An arm must be driven by a shaft that hardly clears the machine plate. This piece joins them. Datum: the plane where the arm seats, with + toward the arm.
- Shaft: 5.99 across, end at +3.5. Its flat lies 2.5 from the axis, from -6.5 to the end, facing 156 degrees. The housing begins at -12.
- Plate: 14 bore, from -16.5 to -2.5. The piece is locked on the shaft first, then passes through.
- Arm: slot 10 wide and 2 deep, floor at 0, running along 0 to 180 degrees; socket 9 across, 12 deep from that floor. Two M4 set screws at +6, from 0 and 270 degrees, reach in to 4 and 3.5 from the axis.
- Blow: 1.6 N m of torque, with 28 N across the arm at +81.5.
- 5,000 yearly.

All its main faces are round, so it is turned, from quenched and tempered 42CrMo4 bar; tongue and flats are milled after. Steel is needed for the thread of the screw that locks it: 1.6 N m puts about 1.3 kN on the edge of the screw's 2.5 mm point, and the wall gives only 3.75 mm of thread.

The body is 13.5 mm across and 10 long, 0.25 mm a side clear of the plate bore. An M4 × 4 screw at -3.5, facing 156 degrees, ends 0.25 mm below the surface.

The 6 mm bore is blind, and its floor stops on the shaft's end, which sets the arm's distance. A 9.95 mm tongue fits the arm's slot and takes the torque. The 8.97 mm spigot carries the bending, 28 × 81.5 = 2.3 N m, or about 40 MPa where it is hollow. Its two flats begin just past the bore's floor, so the set screws press on solid metal.

The model, in FreeCAD:

```python
"""Arm hub."""

import FreeCAD as App
import Part
from FreeCAD import Vector
import math

M4_D = 4
LEAD_IN = 0.3  # usual chamfer at the mouth of a bore or thread
BODY_L = 29
RIM_CHAMFER = 0.5
FRONT_SHAFT_L = 20
SWING = 90
VANE_REST = 180 - SWING / 2
ARM_START, ARM_DROP = 43.5, 21  # from the housing's rear face; degrees below level at rest
SET_SCREW_Y = 8
SOCKET_D = 9
SLOT_W, SLOT_DEPTH = 10, 2  # takes the hub's tongue, which clocks and drives the arm
ARM_HUB_Y = ARM_START + SLOT_DEPTH
ARM_HUB_D, ARM_HUB_L = 13.5, 10  # with its sunk screw it passes the bore of a plate up to 14 thick
ARM_HUB_BORE, ARM_HUB_BORE_L = 6, BODY_L + FRONT_SHAFT_L - ARM_HUB_Y + ARM_HUB_L  # its floor stops on the shaft's end
TONGUE_W, TONGUE_H = SLOT_W - 0.05, SLOT_DEPTH + 0.2
SPIGOT_D, SPIGOT_L, SIDE_FLAT, TOP_FLAT, SPIGOT_FLAT_L = SOCKET_D - 0.03, 11, 4, 3.5, 4.5
SPIGOT_FLAT_Z = SET_SCREW_Y - SLOT_DEPTH
HUB_SCREW_Z = -3.5
HUB_SCREW_ANGLE = VANE_REST + ARM_DROP

hub = Part.makeCylinder(ARM_HUB_D / 2, ARM_HUB_L, Vector(0, 0, -ARM_HUB_L))
hub = hub.makeChamfer(LEAD_IN, [e for e in hub.Edges if isinstance(e.Curve, Part.Circle)])

spigot = Part.makeCylinder(SPIGOT_D / 2, SPIGOT_L)
rim = [e for e in spigot.Edges if e.BoundBox.ZMin > SPIGOT_L - 0.01]
spigot = spigot.makeChamfer(RIM_CHAMFER, rim)
hub = hub.fuse(spigot).removeSplitter()

# reamed bore with a lead-in and a flat floor
bottom = Vector(0, 0, -ARM_HUB_L)
hub = hub.cut(Part.makeCylinder(ARM_HUB_BORE / 2, ARM_HUB_BORE_L, bottom))
hub = hub.cut(Part.makeCone(ARM_HUB_BORE / 2 + LEAD_IN, ARM_HUB_BORE / 2, LEAD_IN, bottom))

# tongue
for y in (TONGUE_W / 2, -TONGUE_W / 2 - ARM_HUB_D):
    hub = hub.cut(Part.makeBox(ARM_HUB_D, ARM_HUB_D, 2 * TONGUE_H, Vector(-ARM_HUB_D / 2, y, -TONGUE_H)))

# spigot flats
flat_z = SPIGOT_FLAT_Z - SPIGOT_FLAT_L / 2
for x, y in ((SIDE_FLAT, -SPIGOT_D / 2), (-SPIGOT_D / 2, -TOP_FLAT - SPIGOT_D)):
    hub = hub.cut(Part.makeBox(SPIGOT_D, SPIGOT_D, SPIGOT_FLAT_L, Vector(x, y, flat_z)))

# screw hole, from the axis outwards
angle = math.radians(HUB_SCREW_ANGLE)
outward = Vector(math.cos(angle), math.sin(angle), 0)
hub = hub.cut(Part.makeCylinder(M4_D / 2, ARM_HUB_D, Vector(0, 0, HUB_SCREW_Z), outward))

result = hub.removeSplitter()
Part.show(result)
```
